This is the front of a battery drawer that slides out of a machine's side. Take the middle of the sill's top as datum.

The opening is 372 mm wide and 258 mm high. Two runner strips, 30 mm wide, 6 mm thick and 310 mm apart, cross the sill. The drawer's tray rides on them and butts against the door's back: 368 mm wide, with sides 40 mm high. Four M6 studs, each with a 7.5 mm collar at its foot, stand 16 mm out of the machine's side, 197 mm left and right of the middle and at heights of 47 and 227 mm. A handle 140 mm wide goes on the outside. Over the opening the deck's edge juts out, with its underside at a height of 264 mm.

The loaded drawer weighs 73 kg and takes up to 280 N to pull. The batteries need air from below. It gets splashed with slurry. We build 60 a year.

A flat plate is enough, because the door is held at four points and only passes on a hand's pull. It is laser-cut from 3 mm S235 and painted with the drawer.

At 420 mm wide it laps the opening by 24 mm on each side. That covers the studs and stops the closed drawer against the machine's side. The top laps by 4 mm, which leaves 2 mm under the deck's edge. The lower edge stays 7 mm above the sill, 1 mm above the runners, so air enters through the slot between them.

The holes for the M6 studs are level slots, 13 mm long and 9 mm high. Round 9 mm holes would give 1.5 mm of play round the thread and 0.75 mm round the collar. That is too little: the tray has 2 mm on each side in the opening, so a heavy drawer that stands to one side would catch the studs. The slots give the collar 2.75 mm to each side, and the flange nuts still bear above and below. 6.5 mm of plate remains outside each slot. The corners have an 8 mm radius, since hands and trousers pass them. Handle and tray are welded on, so the plate needs no other holes.

CAD program (build123d, mm):

```python
"""Battery door. The drawer's front; the slot under it, between the runners, airs the batteries.

It is drawn from the machine's origin: x forward along the machine's side, y up from the floor, z inward from the door's outer face.
The middle of the sill's top lies at x = -450.98, y = 203.
"""

from build123d import *

T3 = 3.04
CLEAR = {3: 3.2, 4: 4.5, 5: 5.5, 6: 6.6, 8: 9, 10: 11, 12: 13.5}
WALL_X = -640
FLOOR_TOP = 203
PARTITION_X = -265
DRAWER_X = (WALL_X + T3 + PARTITION_X) / 2
RUNNER_T = 6
DRAWER_Z = FLOOR_TOP + RUNNER_T
DOOR_W = 420
DOOR_TOP = 465
DOOR_STUD_PITCH = 394
DOOR_STUD_Z = (250, 430)
DOOR_SLOT_L = 13  # the drawer can stand 2 to either side, and the studs' collars are 7.5 wide
DOOR_STUDS = [(DRAWER_X + s * DOOR_STUD_PITCH / 2, z) for s in (-1, 1) for z in DOOR_STUD_Z]
CUT = Mode.SUBTRACT


def outline(*points):
    """A face through (x, y) or (x, y, corner radius)."""
    area = sum(a[0] * b[1] - b[0] * a[1] for a, b in zip(points, points[1:] + points[:1]))
    with BuildSketch() as face:
        Polygon(*[p[:2] for p in (points if area > 0 else points[::-1])], align=None)
        for x, y, *radius in points:
            if radius:
                fillet(face.vertices().sort_by_distance((x, y, 0))[0], radius[0])
    return face.sketch


def plate(t, face, *drillings):
    """A flat piece on z = 0, with (diameter, points) for each size of hole."""
    with BuildPart() as part:
        with BuildSketch():
            add(face)
            for d, points in drillings:
                with Locations(*points):
                    Circle(d / 2, mode=CUT)
        extrude(amount=t)
    return part.part


def oblong(length, width, radius=2, at=(0, 0)):
    return outline(*[(at[0] + x * length / 2, at[1] + y * width / 2, radius) for x, y in ((-1, -1), (1, -1), (1, 1), (-1, 1))])


low = DRAWER_Z + 1

with BuildSketch() as door:
    add(oblong(DOOR_W, DOOR_TOP - low, 8, (DRAWER_X, (DOOR_TOP + low) / 2)))
    with Locations(*DOOR_STUDS):
        SlotOverall(DOOR_SLOT_L, CLEAR[8], mode=CUT)

result = plate(T3, door.sketch)
```
